Design the moving half of a contactor's AC magnet. The coil has 4,000 turns on 230 V, 50 Hz. Heights are from the fixed core's outer pole faces, with the magnet shut.

The fixed core is an E, 44 mm long and 16 mm thick, with legs of 7, 12 and 7 mm; its middle face lies 0.2 mm low. The coil former reaches up to 8 mm. It is 29.2 mm wide between the outer legs, and its bore is 12.7 × 16.8 mm at the pole faces. A return spring, 24 mm outside and 22.2 mm inside, stands on the former and needs 8 mm when shut.

The plastic carrier has its crossbar at 23 mm, a fork 16.5 mm wide, and a 2 mm cross pin at 20 mm. Stroke is 4 mm. The springs push back with 23.5 N. Indoors, 5 to 40 °C; 6,000 a year.

An alternating field would heat a solid block with eddy currents, so the armature is a stack of 0.5 mm M400-50A laminations, stamped as an E. Baked varnish bonds the stack before its pole faces are ground, as the cross pin alone doesn't clamp it. It mirrors the fixed core: 44 mm long, 16 mm thick, legs of 7, 12 and 7 mm.

The coil's flux is at most 230 / (4.44 × 50 × 4,000) = 0.26 mWb. Over the 12 × 16 mm middle leg that is 1.35 T. The yoke and outer legs each carry half of it, so 7 mm is enough there.

The legs are 16 mm long: 8 mm to reach down to the poles and 8 mm for the shut spring. With the 7 mm yoke they reach the crossbar at 23 mm. The middle leg has 0.3 mm a side in the bore.

The three pole faces are ground in one plane, since the fixed core supplies the 0.2 mm gap. A 2.1 mm hole takes the cross pin, on the centre line where the flux divides.

CAD program (FreeCAD, mm):

```python
"""Armature, drawn with the magnet open. Heights are 28 mm more than the brief's: 24 mm up to the fixed core's outer pole faces, and the 4 mm stroke."""

import FreeCAD as App
import Part
from FreeCAD import Vector

STROKE = 4
CORE_L, CORE_STACK, YOKE, MID_LEG, POLE_Z = 44, 16, 7, 12, 24
ARMATURE_Z, BAR_Z, CROSS_PIN_Z = POLE_Z + STROKE, 51, 48


def e_core(back, face):
    """An E of laminations with its back and its pole faces at the given heights."""
    way = 1 if face > back else -1
    root = back + way * YOKE
    end, mid = CORE_L / 2, MID_LEG / 2
    inner = end - YOKE
    outline = [
        (-end, back), (end, back), (end, face), (inner, face),
        (inner, root), (mid, root), (mid, face), (-mid, face),
        (-mid, root), (-inner, root), (-inner, face), (-end, face),
    ]
    points = [Vector(-CORE_STACK / 2, y, z) for y, z in outline]
    profile = Part.Face(Part.makePolygon(points + points[:1]))
    return profile.extrude(Vector(CORE_STACK, 0, 0))


stock = 0

core = e_core(BAR_Z, ARMATURE_Z - stock)
cross_pin = Part.makeCylinder(2.1 / 2, 2 * CORE_STACK, Vector(-CORE_STACK, 0, CROSS_PIN_Z), Vector(1, 0, 0))

result = core.cut(cross_pin)
Part.show(result)
```
